- Stands between the inner rings of two angular-contact bearings in a robot's wrist, and passes a locknut's clamping force.
- Datum: upper face of the lower bearing, z = 0.
- Upper bearing: its lower face is at z = 10.
- Bearings: 25 x 37 x 7, matched for light preload. Abutments on their inner rings may be 28.5 across at most.
- Shaft: 25 mm, passing through.
- A companion spacer stands between the outer rings. Any difference in length between the two changes the preload; 0.002 mm is allowed.
- Must not rust; sealed bearings, indoor air.
- Wanted: 300 each year.

What counts is not the length of 10 mm itself but that it equals the outer spacer's. Both are therefore ground on their ends in one load, to within 0.002, and stay together as a pair. Holding each to that size alone would take far more measuring.

The ring is turned from stainless 303, which cuts easily and needs no coating that would spoil the ground faces. Its outside is 28.5, the most that the inner ring allows, for the widest seat. The bore of 25.1 clears the shaft, so the bearings alone locate on it.

All edges have 0.3 mm chamfers. They keep burrs off the faces and still leave a seat 1.1 mm wide.

CAD program (build123d, mm):

```python
"""Wrist inner spacer."""

from build123d import *

LEAD_IN = 0.5
INNER_SHOULDER, OUTER_SHOULDER = 28.5, 33  # abutments on the inner and outer rings of a 25 x 37 x 7 bearing
LINK_H = 50
FLOOR = 5
LINK_BELT_Z = 23
ELBOW_GAP = 20
PIVOT_LIP = 2
RETAINER_T = 3
FORE_H = 50
WRIST_BOSS_H = 5
WRIST_LOW_BEARING = 28
FORE_Z = LINK_H + ELBOW_GAP
ELBOW_BEARINGS = (LINK_BELT_Z + PIVOT_LIP, FORE_Z + FLOOR - 7)
WRIST_BEARINGS = (WRIST_LOW_BEARING, FORE_H + WRIST_BOSS_H - RETAINER_T - 7)
SPACER = {
    "elbow inner": (25.1, INNER_SHOULDER, ELBOW_BEARINGS[1] - ELBOW_BEARINGS[0] - 7),
    "elbow outer": (OUTER_SHOULDER, 36.9, ELBOW_BEARINGS[1] - ELBOW_BEARINGS[0] - 7),
    "wrist inner": (25.1, INNER_SHOULDER, WRIST_BEARINGS[1] - WRIST_BEARINGS[0] - 7),
    "wrist outer": (OUTER_SHOULDER, 36.9, WRIST_BEARINGS[1] - WRIST_BEARINGS[0] - 7),
    "spindle inner": (15.1, 18.5, 5),
    "spindle outer": (24, 27.9, 5),
}
SPACER_EDGE = 0.3


def edged(profile, lead=LEAD_IN):
    """A turned profile of (diameter, z) as (radius, z), with a chamfer on each outside corner; a third number sets that chamfer."""
    points = [Vector(corner[0] / 2, corner[1]) for corner in profile]
    sense = sum(a.cross(b).Z for a, b in zip(points, points[1:] + points[:1]))
    result = []
    for k, point in enumerate(points):
        before, after = points[k - 1] - point, points[(k + 1) % len(points)] - point
        size = profile[k][2] if len(profile[k]) > 2 else min(lead, 0.3 * before.length, 0.3 * after.length)
        outside = after.cross(before).Z * sense > 0 and point.X > 0 and size > 0
        result += [point + before.normalized() * size, point + after.normalized() * size] if outside else [point]
    return [(point.X, point.Y) for point in result]


def half_section(profile, lead=LEAD_IN):
    with BuildSketch(Plane.XZ) as sketch:
        Polygon(*edged(profile, lead), align=None)
    return sketch.sketch


def tube(inside, outside, low, high):
    return [(inside, low), (outside, low), (outside, high), (inside, high)]


def spacer_profile(which, stock=0):
    inside, outside, length = SPACER[which]
    return tube(inside, outside, -stock, length + stock)


which = "wrist inner"

with BuildPart() as sleeve:
    revolve(half_section(spacer_profile(which), SPACER_EDGE))

result = sleeve.part
```
